Backbone of a prosthetic hand: it joins four finger modules to the wrist bracket. Datum: x from the middle, z up from the bracket's top, y back from the bracket's rear mounting face.
- Bracket: upstand 20 wide, 7 high; M3 threads at x ±5, z 4.
- Finger tails, 10 mm wide, at x -28.5, -9.5, 9.5, 28.5; undersides at z 54.5, 56.5, 53.5, 52.5; rear faces at y 3, 6.5, 6.5, 5.5. Each has M2.5 threads 3.5 and 9.5 above its underside, screwed from behind.
- Circuit board 50 x 39: front at y 5, from z 8 to 47, M2.5 screws at x ±15, z 19 and 43.
- Shell screws at x 0: M3 from the front at z 50.5, M2.5 from behind at z 57.5.
- Shell walls at x ±37.
- Load: 49 N along y at z 175; 40 N on one fingertip.
- Indoors; 100 a year.

A flat web with a thick bar on top suits this load, and both come out of one block of 7075-T6 by milling.

The web is 50 wide and 3 thick, with a 20 x 28 mm window that takes off about 4.5 g. At the window's lower edge, 49 N x 162 mm / 45 mm3 = 176 MPa, which even 6061 would bear with its 240. Just above the bracket's narrow upstand the load crowds into the web's middle. If only the upstand's 20 mm carry it, 49 N x 168 mm / 30 mm3 = 274 MPa. A web of 6061 could bend there for good, so the block is 7075-T6, which yields at about 460; that spot is still to be tested.

The bar is 72 wide and 10 deep. Each finger tail lies in a 10.06 mm groove milled to its own depth, so the groove keeps the finger straight and the two screws only clamp. The outer walls of the outer two set the bar's width. 40 N sideways on the fingertip at x 28.5, 89 mm above the groove's middle, press on that wall with 40 x 89 / 8.5 = 419 N. In a bar 69 wide it would be only 1 mm thick and bend, with some 1150 MPa at its root. At 72 the walls are 2.5 mm thick, at about 180 MPa, and still clear the shell. Where the shell rounds in toward the back, a 3 mm bevel on the bar's rear edges keeps clear of it, and leaves 2.8 mm of metal round the corner of the deeper outer groove. Counterbores behind the outer two leave 3.5 mm under every head, so one screw length serves all four fingers. The bar's top steps with the tails.

The board stands 2 mm off the web on posts. The upper two grow out of the bar.

The model, in FreeCAD:

```python
"""Palm frame, of 7075-T6. The web stands on the hand bracket; its bar carries the four finger tails in grooves.
The brief's datum lies at y 21, z 135.5 here."""

import math
import FreeCAD as App
import Part
from FreeCAD import Vector

M2_5 = 2.5
M3 = 3
SMALL_HOLE, FRAME_HOLE = 2.7, 3.2  # close clearance for M2.5 and M3
BRACKET_Z = 131
BRACKET_T = 4.5
BRACKET_TOP = BRACKET_Z + BRACKET_T
FINGER_PITCH = 19
FINGERS = {  # knuckle axis x, y, z and the length of the first segment
    "index": (-1.5 * FINGER_PITCH, 21, 214, 46),
    "middle": (-0.5 * FINGER_PITCH, 24.5, 216, 52),
    "ring": (0.5 * FINGER_PITCH, 24.5, 213, 46),
    "little": (1.5 * FINGER_PITCH, 23.5, 212, 36),
}
CASE_W = 10
TAIL_Y, TAIL_END, TAIL_SCREWS = (-3.9, 3), -24, (-14.5, -20.5)
PALM_SCREW_Z = 186
BACK_SCREW_Z = 193
FRAME_Y, WEB_T, FRAME_W, PAD_T, BAR_Z, BAR_W, BAR_BEVEL = 21, 3, 50, 3.5, 183.5, 72, 3
FRAME_WINDOW, FRAME_CORNER, FRAME_COUNTERBORE, POST_D = (20, 28), 2.6, 4.8, 5.6
FRAME_SCREWS = ((-5, 139.5), (5, 139.5))
BOARD_Y = 26
BOARD_Z = 163
BOARD_HOLES = ((-15, -8.5), (15, -8.5), (-15, 15.5), (15, 15.5))


def outline(points, y, radius):
    """A face at that y from x, z points; its corners above the bracket are rounded."""
    corners = []
    for i, (x, z) in enumerate(points):
        p = Vector(x, y, z)
        if z <= BRACKET_TOP:
            corners.append((p, None, p))
            continue
        before, after = points[i - 1], points[(i + 1) % len(points)]
        u = (Vector(before[0], y, before[1]) - p).normalize()
        v = (Vector(after[0], y, after[1]) - p).normalize()
        half = u.getAngle(v) / 2
        reach = radius / math.tan(half)
        middle = (u + v).normalize() * (radius / math.sin(half) - radius)
        corners.append((p + u * reach, p + middle, p + v * reach))
    edges = []
    for i, (start, middle, end) in enumerate(corners):
        if middle is not None:
            edges.append(Part.Arc(start, middle, end).toShape())
        edges.append(Part.LineSegment(end, corners[(i + 1) % len(corners)][0]).toShape())
    return Part.Face(Part.Wire(edges))


def rectangle(x, z, w, h):
    """The corners of a rectangle, from the middle of its lower side."""
    return [(x - w / 2, z), (x + w / 2, z), (x + w / 2, z + h), (x - w / 2, z + h)]


def rod(at, way, d, length):
    """A cylinder from a point along a direction: a hole or a boss."""
    return Part.makeCylinder(d / 2, length, Vector(*at), Vector(*way))


def pad_back(y):
    return y + TAIL_Y[1] + PAD_T


WEB_BACK = FRAME_Y + WEB_T
BOARD_SCREWS = [(x, BOARD_Z + z) for x, z in BOARD_HOLES]
BAR_BACK = pad_back(FINGERS["middle"][1])
GROOVE_W = CASE_W + 0.06


def frame_blank():
    """The frame's front view at full depth: its top follows the knuckles."""
    tops = [z + TAIL_SCREWS[0] + 3.3 for _, _, z, _ in FINGERS.values()]
    right = [(FRAME_W / 2, BRACKET_TOP), (FRAME_W / 2, BAR_Z - 4), (BAR_W / 2, BAR_Z + 1)]
    top = [(BAR_W / 2, tops[3]), (FINGER_PITCH + 3, tops[3]), (FINGER_PITCH - 3, tops[2]), (3, tops[2]),
           (-3, tops[1]), (3 - FINGER_PITCH, tops[1]), (-3 - FINGER_PITCH, tops[0]), (-BAR_W / 2, tops[0])]
    front = outline([*right, *top, *((-x, z) for x, z in right[::-1])], FRAME_Y, FRAME_CORNER)
    w, h = FRAME_WINDOW
    window = outline(rectangle(0, BOARD_Z - h / 2, w, h), FRAME_Y, 2 * FRAME_CORNER)
    depth = Vector(0, BAR_BACK - FRAME_Y, 0)
    return front.extrude(depth).cut(window.extrude(depth))


def groove(x, y, z):
    points = rectangle(x, z + TAIL_END - FRAME_CORNER, GROOVE_W, 30)
    return outline(points, y + TAIL_Y[1], FRAME_CORNER).extrude(Vector(0, -10, 0))


def upper_post(x, z):
    """A board post that grows out of the bar, with a fillet on either side."""
    r = POST_D / 2
    s = FRAME_CORNER * (1 - math.sqrt(0.5))

    def at(dx, height):
        return Vector(x + dx, WEB_BACK, height)

    left, right = at(-r - FRAME_CORNER, BAR_Z), at(r + FRAME_CORNER, BAR_Z)
    left_foot, right_foot = at(-r, BAR_Z - FRAME_CORNER), at(r, BAR_Z - FRAME_CORNER)
    profile = Part.Wire([
        Part.Arc(left, at(-r - s, BAR_Z - s), left_foot).toShape(),
        Part.LineSegment(left_foot, at(-r, z)).toShape(),
        Part.Arc(at(-r, z), at(0, z - r), at(r, z)).toShape(),
        Part.LineSegment(at(r, z), right_foot).toShape(),
        Part.Arc(right_foot, at(r + s, BAR_Z - s), right).toShape(),
        Part.LineSegment(right, left).toShape(),
    ])
    return Part.Face(profile).extrude(Vector(0, BOARD_Y - WEB_BACK, 0))


frame = frame_blank()

# bevels the bar's rear edges, where the shell rounds in
for way in (-1, 1):
    bevel = Part.makePolygon([
        Vector(way * (BAR_W / 2 + BAR_BEVEL), BAR_BACK - 2 * BAR_BEVEL, BRACKET_TOP),
        Vector(way * (BAR_W / 2 + BAR_BEVEL), BAR_BACK + BAR_BEVEL, BRACKET_TOP),
        Vector(way * (BAR_W / 2 - 2 * BAR_BEVEL), BAR_BACK + BAR_BEVEL, BRACKET_TOP),
        Vector(way * (BAR_W / 2 + BAR_BEVEL), BAR_BACK - 2 * BAR_BEVEL, BRACKET_TOP),
    ])
    frame = frame.cut(Part.Face(bevel).extrude(Vector(0, 0, 80)))

# room for the board
frame = frame.cut(Part.makeBox(80, 12, 60, Vector(-40, WEB_BACK, BAR_Z - 60)))

# The board's posts; the upper two grow out of the bar.
posts = [upper_post(x, z) if z > BOARD_Z else rod((x, WEB_BACK, z), (0, 1, 0), POST_D, BOARD_Y - WEB_BACK)
         for x, z in BOARD_SCREWS]
frame = frame.multiFuse(posts).removeSplitter()

for x, y, z, _ in FINGERS.values():
    frame = frame.cut(groove(x, y, z))
    for dz in TAIL_SCREWS:
        frame = frame.cut(rod((x, FRAME_Y, z + dz), (0, 1, 0), SMALL_HOLE, 12))
        if pad_back(y) < BAR_BACK:
            frame = frame.cut(rod((x, pad_back(y), z + dz), (0, 1, 0), FRAME_COUNTERBORE, 12))
for x, z in (*BOARD_SCREWS, (0, BACK_SCREW_Z)):
    frame = frame.cut(rod((x, FRAME_Y, z), (0, 1, 0), M2_5, 12))
for x, z in FRAME_SCREWS:
    frame = frame.cut(rod((x, FRAME_Y, z), (0, 1, 0), FRAME_HOLE, 12))
frame = frame.cut(rod((0, FRAME_Y, PALM_SCREW_Z), (0, 1, 0), M3, 12))

result = frame.removeSplitter()
Part.show(result)
```
